- Catches solvent dripping from six condensers parked above it on a laboratory rack. One person lifts it out to empty it, also while condensers are parked.
- It lies on two arms, each 25 mm wide, with outer edges 370 mm either side of the rack's middle. Nothing carries it between them.
- Heights from the arms' top face: a lip at the front of each arm rises 9 mm; the parked glass ends at 29 mm.
- Distances forward from the rack's back plate: drip axes 37 mm, inner face of the lips 73 mm, their outer face 75 mm. Condensers that still stand on their extractors begin at 125 mm, at the tray's height.
- The drip axes lie 60, 180 and 300 mm either side of the middle. Drops fall from a rim 25 mm across.
- Uprights limit the length at 373 mm either side of the middle. They reach 21 mm forward from the back plate.
- Drips of hexane, acetone and ethanol, at room temperature.
- 300 a year.

The tray must catch six drip points, yet come out under parked glass. That sets its height: 19 mm leaves 10 mm below the glass, enough to lift the floor over the 9 mm lips. It comes straight out only when no condenser stands on an extractor, as these leave 50 mm in front of the lips and the tray is 72 mm wide. Otherwise it is drawn forward until it clears the uprights, then slid out sideways over the lips.

It is vacuum formed in PP, which stands drips of these solvents. A one-sided tool is cheap enough for 300 a year. The sides have 8° of draft and the floor's edge is rounded by 4 mm, so the tray leaves the tool and the sheet doesn't thin at a sharp corner.

At 740 x 72 mm it reaches both arms, with about 16 mm of flat floor on each. The body stands behind the lips, which keep it from sliding off, and the rim passes above them. The rim projects 3 mm all round; it stiffens the long sides over the 690 mm between the arms and gives fingers a hold. Walls are 1.6 mm. The hollow holds about 728 x 60 x 17.4 mm, or 0.76 l.

CAD program (CadQuery, mm):

```python
"""Drip tray. The origin is the middle of its underside, on the arms' top face, 38 mm forward of the rack's back plate."""

from math import radians, tan
import cadquery as cq

RACK_L = 740
TRAY_L, TRAY_W, TRAY_H, TRAY_T, TRAY_RIM, TRAY_DRAFT = RACK_L, 72, 19, 1.6, 3, 8


def rounded_rect(length, width, radius):
    return cq.Sketch().rect(length, width).vertices().fillet(radius)


def tray_body(inset):
    """The tray's hollow, or with no inset its outside, up to the rim."""
    flare = (TRAY_H - inset) * tan(radians(TRAY_DRAFT))
    top = rounded_rect(TRAY_L - 2 * (TRAY_RIM + inset), TRAY_W - 2 * (TRAY_RIM + inset), 9 - inset)
    bottom = rounded_rect(
        TRAY_L - 2 * (TRAY_RIM + inset + flare),
        TRAY_W - 2 * (TRAY_RIM + inset + flare),
        9 - inset - flare,
    )
    return (
        cq.Workplane("XY")
        .placeSketch(
            top.moved(cq.Location(cq.Vector(0, 0, TRAY_H))),
            bottom.moved(cq.Location(cq.Vector(0, 0, inset))),
        )
        .loft()
        .faces("<Z")
        .edges()
        .fillet(4 - inset)
    )


rim = (
    cq.Workplane("XY", origin=(0, 0, TRAY_H))
    .placeSketch(rounded_rect(TRAY_L, TRAY_W, 0.8))
    .extrude(-TRAY_T)
)
tray = tray_body(0).union(rim).cut(tray_body(TRAY_T))
mouth = tray.faces(">Z").val().innerWires()[0]

result = tray.newObject(mouth.Edges()).fillet(2)
```
